The motors of the camera's pan and tilt drives each turn a worm through a toothed belt; this is the pulley on the worm. We need 200,000 a year.

The belt has round teeth at 1.5 mm pitch and is 3 mm wide. The motor's pulley has 14 teeth, and the worm must turn at half its speed. Measure from the outer face of the worm's ball bearing, outward positive. The belt's middle is at -0.2 mm. The worm's 2.5 mm knurled end runs out to +2.2. The bearing sits in a fixed snout 9.2 mm across that begins at the housing's wall, at -3, and ends at +0.8, with a 5.6 mm hole in its end. The arm's casing is at +3.

When a hand forces the head, up to 12.5 N tries to draw the worm inward, away from this end. It may move 0.1 mm or so. Torque is below 4 N mm.

Half the speed means 28 teeth, a pitch diameter of 28 x 1.5/π = 13.4 mm. The belt runs directly over the bearing, so the pulley is a cup: a 10 mm cavity clears the snout by 0.4 mm all round and leaves about 0.9 mm under the tooth gaps.

The cup's floor is 1.1 mm thick and stays 0.3 mm off the snout's end, which would catch it if the bearing slipped in its seat. A hub 4.3 mm across passes through the hole in the snout and ends 0.1 mm from the bearing. When the worm is drawn inward, the hub meets the bearing's inner ring and stops it.

The 2.48 mm bore is pressed on the knurl until the pulley is flush with the worm's end. A flange on the outer side guides the belt and stays 0.8 mm from the casing.

It is moulded in acetal, which runs well with the belt. All teeth lie in one half of the mould, so no parting line crosses them.

CAD program (CadQuery, mm):

```python
"""Large pulley.

z = 0 is the flange's inner face, 1.4 mm outward of the bearing's outer face, and +z points inward.
THRUST_AT, SNOUT_END and BELT_AT are measured outward from the middle of the worm's thread.
"""

import math
import cadquery as cq

WORM_NECK = 4.2
PULLEY_SEAT = 2.5
THRUST_W = 3
THRUST_AT = 12
SNOUT_D = 9.2
SNOUT_END = THRUST_AT + THRUST_W + 0.8
BELT_PITCH = 1.5
BELT_W = 3
BELT_CORD = 0.25
BELT_AT = 13.3
LARGE_TEETH = 28


def ring(outer, inner, height):
    return cq.Workplane("XY").circle(outer / 2).circle(inner / 2).extrude(height)


def pitch_r(teeth):
    return teeth * BELT_PITCH / (2 * math.pi)


def pulley(teeth, shaft):
    """A toothed pulley, its flange below z = 0, pressed on the knurl of its shaft."""
    rim = pitch_r(teeth) - BELT_CORD
    grooves = (
        cq.Workplane("XY")
        .polarArray(rim, 0, 360, teeth)
        .circle(0.5)
        .extrude(BELT_W + 0.6)
    )
    flange = cq.Workplane("XY").circle(rim + 0.9).extrude(-0.8)
    return (
        cq.Workplane("XY")
        .circle(rim)
        .extrude(BELT_W + 0.6)
        .cut(grooves)
        .union(flange)
        .faces("<Z")
        .workplane(origin=(0, 0, 0))
        .hole(shaft - 0.02)
    )


recess = (
    cq.Workplane("XY", origin=(0, 0, BELT_AT + BELT_W - SNOUT_END - 0.2))
    .circle(SNOUT_D / 2 + 0.4)
    .extrude(2 * BELT_W)
)

wheel = (
    pulley(LARGE_TEETH, PULLEY_SEAT)
    .cut(recess)
    .union(ring(WORM_NECK + 0.1, PULLEY_SEAT - 0.02, BELT_AT + BELT_W - THRUST_AT - THRUST_W))  # its hub stops the worm at the bearing when a hand forces the head and draws the worm inward
)

result = wheel
```
